- Floor of a small quadcopter's body: it joins four arms, a board stack, the deck posts and the camera plates.
- Datum: middle of the craft, x right, y to the nose, mm.
- Arms lie against its underside, with a second plate below them. M3 screws come from below at (±23.5, ±45), (±18, ±54.5) and (±24, ±60.5). Nobody can hold a nut on top once the boards are in.
- Deck posts, 5.5 across, at x ±22.5 and y -81, 0 and 81; M3 screws from below.
- Board stack: M3 on a 30.5 square centred at (0, 25). Soldered joints hang less than 2.4 above the plate.
- Two camera plates, 2 thick, each with a tab 8 long, centred at (±14.5, 68.5).
- Each motor pulls up with 7.4 N at (±97.5, ±66.5).
- Width limit: 68, between the propellers.
- The workshop can't extract conductive dust. 1,000 a year.

The plate lies under bare solder joints and may not make conductive dust when cut, so I take phenolic laminate, 2 mm thick, and rout it. One sheet operation cuts the outline, windows and holes.

The outline is 180 mm long, to reach past the end posts, and about 60 mm wide, inside the 68 mm lane. Windows in the rear half take out weight and leave a truss of diagonal bars. Their corners have a radius of at least 1.8 mm, so a 3 mm cutter can form them.

The twelve arm screws need nuts that hold themselves. Their holes are 4.2 mm, for knurled nuts pressed in from above; the screws pull them tighter into the sheet. The ten holes for posts and stack are plain 3.2 mm clearance.

The camera tabs get slots 2.3 mm wide, since sheet thickness varies, but only 0.05 mm longer than the tab. The slot ends run 0.8 mm past each side, so the tabs' square corners seat.

The part in build123d (millimetres):

```python
"""Main plate."""

from functools import cache
from build123d import *

PLATE_T = 2
M3_CLEAR = 3.2
PRESS_NUT_D = 4.2
EDGE_R, WINDOW_R = 3, 1.8
HALF_W, WAIST_W = 28.5, 26.5
BODY_END = [(HALF_W, 80), (30, 84), (29.5, 90), (20.5, 90), (15, 86.5)]
BODY_WAIST = [(HALF_W, -43), (WAIST_W, -38), (WAIST_W, -25), (HALF_W, -19)]
MIDDLE_WINDOWS = [[(0, -36), (16, -20.5), (16, -16.5)], [(0, -42), (11.8, -56.7)]]
SIDE_WINDOW = [(3.3, -39.7), (12, -30), (15.5, -30), (15.5, -50), (10.3, -50)]
TAIL_WINDOW = [(2.4, -61), (6, -61), (21.8, -77.6), (2.4, -77.6)]
CROSS_SLOT_Y, CROSS_SLOT_L, CROSS_SLOT_W = -12.5, 30, 4.5
SLANT_SLOT_AT, SLANT_SLOT_L, SLANT_SLOT_W = (16.7, -64), 15.5, 4
POST_X = 22.5
POST_Y = 81
POSTS = [(s * POST_X, y) for s in (-1, 1) for y in (-POST_Y, 0, POST_Y)]
ARM_SCREWS = [(23.5, 45), (18, 54.5), (24, 60.5)]
PIVOT_Y = 76
CHEEK_X = 13.5
CHEEK_BACK = -11.5
TAB_L = 8
TAB_PLAY = 0.05
SLOT_RELIEF = 1.6
TAB_SLOT_W = PLATE_T + 0.3  # the tabs are as thick as the sheet comes
TAB_Y = PIVOT_Y + CHEEK_BACK + TAB_L / 2
STACK_Y = 25
STACK_PITCH = 30.5
STACK_HOLES = [(a * STACK_PITCH / 2, b * STACK_PITCH / 2) for a in (-1, 1) for b in (-1, 1)]
STUDS = [(x, STACK_Y + y) for x, y in STACK_HOLES]


def mirrored(half):
    """An outline from its right half."""
    return half + [(-x, y) for x, y in reversed(half) if x]


def four(points):
    return [(a * x, b * y) for a in (-1, 1) for b in (-1, 1) for x, y in points]


def rounded(points, radius):
    with BuildSketch() as shape:
        with BuildLine():
            Polyline(points, close=True)
        make_face()
        fillet(shape.vertices(), radius)
    return shape.sketch


@cache
def truss():
    """The windows that this plate shares with the second plate, below the arms."""
    with BuildSketch() as windows:
        for half in MIDDLE_WINDOWS:
            add(rounded(mirrored(half), WINDOW_R))
        add(rounded(SIDE_WINDOW, WINDOW_R))
        with Locations((0, CROSS_SLOT_Y)):
            SlotOverall(CROSS_SLOT_L, CROSS_SLOT_W)
        with Locations(SLANT_SLOT_AT):
            SlotOverall(SLANT_SLOT_L, SLANT_SLOT_W, rotation=-45)
        add(rounded([(-x, y) for x, y in SIDE_WINDOW], WINDOW_R))
        with Locations((-SLANT_SLOT_AT[0], SLANT_SLOT_AT[1])):
            SlotOverall(SLANT_SLOT_L, SLANT_SLOT_W, rotation=45)
    return windows.sketch


@cache
def tab_slots():
    with BuildSketch() as slots:
        with Locations([(s * (CHEEK_X + PLATE_T / 2), TAB_Y) for s in (-1, 1)]):
            Rectangle(TAB_SLOT_W, TAB_L + TAB_PLAY)
            with GridLocations(0, TAB_L + TAB_PLAY - SLOT_RELIEF, 1, 2):  # the cutter runs past the tab's square corners
                SlotCenterToCenter(TAB_SLOT_W, SLOT_RELIEF)
    return slots.sketch


with BuildPart() as plate:
    with BuildSketch():
        add(rounded(mirrored([(x, -y) for x, y in reversed(BODY_END)] + BODY_WAIST + BODY_END), EDGE_R))
        add(truss(), mode=Mode.SUBTRACT)
        for s in (-1, 1):
            add(rounded([(s * x, y) for x, y in TAIL_WINDOW], WINDOW_R), mode=Mode.SUBTRACT)
        add(tab_slots(), mode=Mode.SUBTRACT)
    extrude(amount=PLATE_T)
    with Locations(POSTS + STUDS):
        Hole(M3_CLEAR / 2)
    with Locations(four(ARM_SCREWS)):
        Hole(PRESS_NUT_D / 2)

result = plate.part
```
